- Surrounds a pool robot's impeller, and leads most of the water up and some of it to the rear.
- Datum: the impeller's axis, at the height where four fixed fins carry the duct's lower end. The fins also grip it outside, at 42.3 mm radius.
- The impeller, 79 mm in diameter, turns from 6 to 24 mm up; radial gap under 1 mm.
- Water arrives from all round below the datum; keep that open.
- Two fixed bosses for 3.5 mm screws: 52 mm to each side, 26 mm behind and 83 mm below. Drivers reach them only from above.
- A flow guide, 86 mm across, lands 49 mm up, with two 3.5 mm screws at 46 mm radius, 36° to the rear of the cross axis. Its vanes hang 18 mm down into the duct, and are 79.5 mm across at the top.
- Rear opening: 120 × 42 mm, centred 88.5 mm behind and 28 mm up, leaning 13° forward. Its grille's screws enter 43 mm to each side. The grille reaches 4.4 mm forward of that plane, and 5 mm at its screws.
- 15 m³/h, jet thrust 7 N.
- 40,000 a year.

Loads are small and the shape is not, so this is one PP moulding with walls of about 2 to 3 mm.

The shroud's bore tapers from 80.8 mm by half a degree for release. At the impeller that leaves 0.7 to 0.85 mm of gap. The fins centre the lower end, so the long legs need not be exact.

A closed skirt down to the bosses would shut off the inflow. I use two slim legs instead, each a tube that widens from 12 mm at the foot to 16 mm at the top, with a 2.5 mm floor at its foot. Screw and driver go down inside. Webs tie the legs to the shroud.

The rear branch widens from a low slot in the shroud to the shell's opening, and carries two bosses for the grille's screws. Two ears at the top take the flow guide.

The mould parts at the branch's mid-height near the shroud and then follows the branch. One slide, drawn to the rear, hollows it.

The model, in CadQuery:

```python
"""Outlet duct. The shroud round the impeller, with its legs and the rear outlet. The brief's datum lies at (0, 82, 205); z points up and y to the rear."""

import math
import cadquery as cq

WALL = 2.5
DRAFT = 0.7
LEAST_DRAFT = 0.52
SHUT_OFF = 3.2  # degrees by which an edge leans where the mould's halves shut on each other
SIDES = (1, -1)
PILOT = {2.9: 2.3, 3.5: 2.8, 4.2: 3.3}
CLEAR = {2.9: 3.4, 3.5: 4.2, 4.2: 5.0}
BOSS = {2.9: 6.0, 3.5: 7.2, 4.2: 8.4}
GRILLE_X, GRILLE_Z, GRILLE_R, GRILLE_Y, GRILLE_LEAN, GRILLE_SCREW_X = 60, (212, 254), 16, 170.5, 13, 43
PUMP_Y = 82
DUCT_Z = 205
DUCT_BORE = 80
DUCT_JOINT = 254
DUCT_FEET = [(-52, 108), (52, 108)]
FOOT_Z = 122


def tan(degrees):
    return math.tan(math.radians(degrees))


def polar(r, degrees, u=0, v=0):
    return u + r * math.cos(math.radians(degrees)), v + r * math.sin(math.radians(degrees))


def rect(u0, u1, v0, v1, r=0):
    return [(u0, v0, r), (u1, v0, r), (u1, v1, r), (u0, v1, r)]


def both(half):
    """A shape from its half at +u."""
    return [*half, *((-c[0], *c[1:]) for c in half[::-1] if c[0])]


def outline(plane, shape, inset=0):
    """The counterclockwise shape (u, v, corner radius) as a wire, its edges moved in by inset."""
    points, corners = [cq.Vector(*c[:2]) for c in shape], []
    for k, c in enumerate(shape):
        into = (points[k] - points[k - 1]).normalized()
        out = (points[(k + 1) % len(shape)] - points[k]).normalized()
        turn = math.atan2(into.cross(out).z, into.dot(out))
        left = cq.Vector(-into.y - out.y, into.x + out.x).normalized()
        at = points[k] + left * (inset / math.cos(turn / 2))
        r = max(c[2] - inset * math.copysign(1, turn), 0.2) if len(c) > 2 and c[2] else 0
        reach = r * math.tan(abs(turn) / 2)
        middle = at + left * math.copysign(r / math.cos(turn / 2) - r, turn)
        corners.append((at - into * reach, middle, at + out * reach, r))
    edges = []
    for (a, middle, b, r), following in zip(corners, [*corners[1:], corners[0]]):
        if r:
            edges.append(cq.Edge.makeThreePointArc(a, middle, b))
        edges.append(cq.Edge.makeLine(b, following[0]))
    return cq.Wire.assembleEdges(edges).moved(plane.location)


def cones(plane, length, places, d, draft):
    """Round pegs that stand on the plane; they narrow toward the end by the draft."""
    height = abs(length)
    cone = cq.Solid.makeCone(
        d / 2, d / 2 - height * tan(draft), height, cq.Vector(0, 0, 0), cq.Vector(0, 0, length / height)
    )
    solids = [cone.moved(plane.location * cq.Location(cq.Vector(*p))) for p in places]
    return cq.Workplane(obj=cq.Compound.makeCompound(solids))


def upright(start, end, places, d, draft):
    """Round pegs along z."""
    return cones(cq.Plane.named("XY", (0, 0, start)), end - start, places, d, draft)


def spokes(start, end, shape, angles, draft):
    """The shape, drawn outward from the duct's axis, at each angle; it narrows from start to end by the draft."""
    less = abs(end - start) * tan(draft)
    wires = [outline(cq.Plane.named("XY", (0, 0, z)), shape, inset) for z, inset in ((start, 0), (end, less))]
    spoke = cq.Solid.makeLoft(wires, True)
    solids = [spoke.moved(cq.Location(cq.Vector(0, PUMP_Y, 0), cq.Vector(0, 0, 1), a)) for a in angles]
    return cq.Workplane(obj=cq.Compound.makeCompound(solids))


def grille_slab(front, back):
    """A plate that leans like the shell's rear wall, between two distances behind it."""
    middle = sum(GRILLE_Z) / 2
    line = [
        (GRILLE_Y + d - (z - middle) * tan(GRILLE_LEAN), z)
        for d, z in ((front, 180), (back, 180), (back, 290), (front, 290))
    ]
    return cq.Workplane("YZ").polyline(line).close().extrude(240, both=True)


DUCT_KNEE = 244
BRANCH_Y = (108, 158, 172)
GUIDE_ANGLES, GUIDE_R = (36, 144), 46
GUIDE_SCREWS = [polar(GUIDE_R, a, 0, PUMP_Y) for a in GUIDE_ANGLES]
FOOT_ANGLES = [math.degrees(math.atan2(y - PUMP_Y, x)) for x, y in DUCT_FEET]


def guide_ear(start, half):
    return [(start, -half), (GUIDE_R + half, -half, half - 0.2), (GUIDE_R + half, half, half - 0.2), (start, half)]


def branch(grow):
    """The rear outlet, from the duct to the grille."""
    def section(x, low, high, r):
        lean = (high - low) / 2 * tan(1)
        return both([(x - lean, low, r), (x, (low + high) / 2), (x - lean, high, r)])

    mouth = section(GRILLE_X, *GRILLE_Z, GRILLE_R)
    rows = zip(BRANCH_Y, (section(22, DUCT_KNEE - 3.5, DUCT_KNEE + 5.3, 4), mouth, mouth), (0, 2.8, 2.6))
    wires = [outline(cq.Plane.named("XZ", (0, y, 0)), shape, inset - grow) for y, shape, inset in rows]
    return cq.Workplane(obj=cq.Solid.makeLoft(wires, True))


GRILLE_SCREWS = [(s * GRILLE_SCREW_X, sum(GRILLE_Z) / 2) for s in SIDES]


def leg_web(reach, half):
    return rect(41.3, reach, -half, half)


parting = DUCT_KNEE + 0.9
web_top = DUCT_Z + 17

# Screw bosses, cored down to the wall that they stand on
boss_plane = cq.Plane.named("XZ", (0, GRILLE_Y - 5, 0))
boss_length = GRILLE_Y - 5 - 130
bosses = cones(boss_plane, boss_length, GRILLE_SCREWS, BOSS[3.5], -DRAFT).cut(
    cones(boss_plane, boss_length, GRILLE_SCREWS, PILOT[3.5] + 0.1, LEAST_DRAFT)
)
funnel = branch(0).cut(bosses)

part = branch(2.6).cut(grille_slab(-4.8, 30))
for end in (DUCT_Z, DUCT_JOINT):
    part = part.union(upright(parting, end, [(0, PUMP_Y)], DUCT_BORE + 2 * WALL + 0.6, DRAFT))
for end in (DUCT_JOINT - 13, DUCT_JOINT):
    part = part.union(spokes(parting, end, guide_ear(41, BOSS[3.5] / 2), GUIDE_ANGLES, DRAFT))

# The legs and their webs; the room over the webs widens upward
over_webs = spokes(web_top, parting, leg_web(52.5, 1.3), FOOT_ANGLES, -SHUT_OFF)
ribs = over_webs.intersect(spokes(web_top, parting, leg_web(43.6, 5), FOOT_ANGLES, DRAFT))
part = (
    part.union(upright(FOOT_Z, web_top, DUCT_FEET, 12.4, -1))
    .union(spokes(web_top, DUCT_Z, leg_web(52.5, 1.3), FOOT_ANGLES, DRAFT))
    .union(ribs)
)

# The bore, the outlet and the cored holes for thread-forming screws
part = (
    part.cut(upright(DUCT_Z, DUCT_JOINT, [(0, PUMP_Y)], DUCT_BORE + 0.8, LEAST_DRAFT))
    .cut(funnel)
    .cut(upright(DUCT_JOINT, DUCT_JOINT - 11.2, GUIDE_SCREWS, PILOT[3.5] + 0.1, LEAST_DRAFT))
)

# The hollow legs and the screw holes in their feet
part = part.cut(upright(FOOT_Z + WALL, DUCT_Z + 18, DUCT_FEET, 7.8, -1)).cut(
    cq.Workplane("XY", origin=(0, 0, FOOT_Z)).pushPoints(DUCT_FEET).circle(CLEAR[3.5] / 2).extrude(WALL)
)

result = part
```
